On a voltage regulator's board, a transistor and a diode in TO-247 cases together give off about 4 W. They need a cooler that also holds them upright.

The board hangs on edge, so the line through both devices is vertical. Measure from the board's face, from the plane on which the devices are clamped, and from the middle between them.
- Device screws, M3: 19.2 mm above the board, 13 mm either way from the middle.
- Board screws, M3, from the back: 12 mm behind the clamping plane, 20 mm either way.
- The devices' live legs enter the board 3 mm in front of that plane.
- The devices' metal backs are live too: an insulating pad, 0.3 mm thick, lies between each and the cooler.
- Resin covers the board 3 mm deep.
- Room: 22 mm behind the plane, 31 mm either way, 60 mm above the board.
- Still, warm air in a louvred box, with engine vibration.

One per regulator, 500 regulators a year.

Everything that matters lies in one section, so the cooler is an extruded comb of 6063, sawn to 54 mm, tapped and anodised black to radiate better.

A 5 mm web takes the devices on its flat face and gives their screws thread. Five fins, 1.5 mm thick and 15 mm deep, stand off its back. They run along the length, which is vertical here, so warm air rises between them. The device screws meet the web midway between two fins.

The surface is about 140 cm². At 7 W/m²K, 4 W warm it by some 41 K; this is an estimate to be tested.

Below the fins is a foot, 4 mm thick and 20 mm wide. It takes the board screws and rises just above the resin, so every gap between the fins stays open. Its front edge is bevelled by 3 mm, so the metal touches the board no nearer than 6 mm to the live legs.

The part in FreeCAD (millimetres):

```python
"""Heat sink."""

import FreeCAD as App
import Part
from FreeCAD import Vector

COOLER_SCREW_M = 3
COOLER_U, COOLER_V, COOLER_L, COOLER_W, COOLER_H = 48, 7, 54, 20, 35  # the heat sink; u and v run along and up the board
COOLER_WEB, COOLER_FOOT, FINS, FIN_T, FIN_PITCH = 5, 4, 5, 1.5, 6
COOLER_SCREWS = [(COOLER_U + 12, COOLER_V + k * 20) for k in (-1, 1)]
PACKAGE_HOLE_H = 19.2
PACKAGE_VS = TRANSISTOR_V, FREEWHEEL_V = COOLER_V + 13, COOLER_V - 13


def tap(piece, threads, size):
    """Threads, drawn at their major diameter."""
    return piece.cut([Part.makeCylinder(size / 2, length, place, direction) for place, direction, length in threads])


def heat_sink_outline():
    """A comb that stands on its thick lowest fin; the web's flat face is at 0, and a bevel under it clears the live pads."""
    fins = [COOLER_H - FIN_PITCH * k for k in range(FINS)][::-1]
    comb = [point for top in fins for point in ((COOLER_WEB, top - FIN_T), (COOLER_W, top - FIN_T), (COOLER_W, top), (COOLER_WEB, top))]
    return [(0, 2), (3, 0), (COOLER_W, 0), (COOLER_W, COOLER_FOOT), (COOLER_WEB, COOLER_FOOT), *comb[:-1], (0, COOLER_H)]


def heat_sink_threads():
    """Places, directions and lengths: two in the foot, two in the web."""
    return ([(Vector(u - COOLER_U, 0, v - COOLER_V), Vector(0, 1, 0), COOLER_FOOT) for u, v in COOLER_SCREWS]
            + [(Vector(0, PACKAGE_HOLE_H, v - COOLER_V), Vector(1, 0, 0), COOLER_WEB) for v in PACKAGE_VS])


points = [Vector(x, y, -COOLER_L / 2) for x, y in heat_sink_outline()]
profile = Part.Face(Part.makePolygon(points + points[:1]))
body = profile.extrude(Vector(0, 0, COOLER_L))

result = tap(body, heat_sink_threads(), COOLER_SCREW_M)
Part.show(result)
```
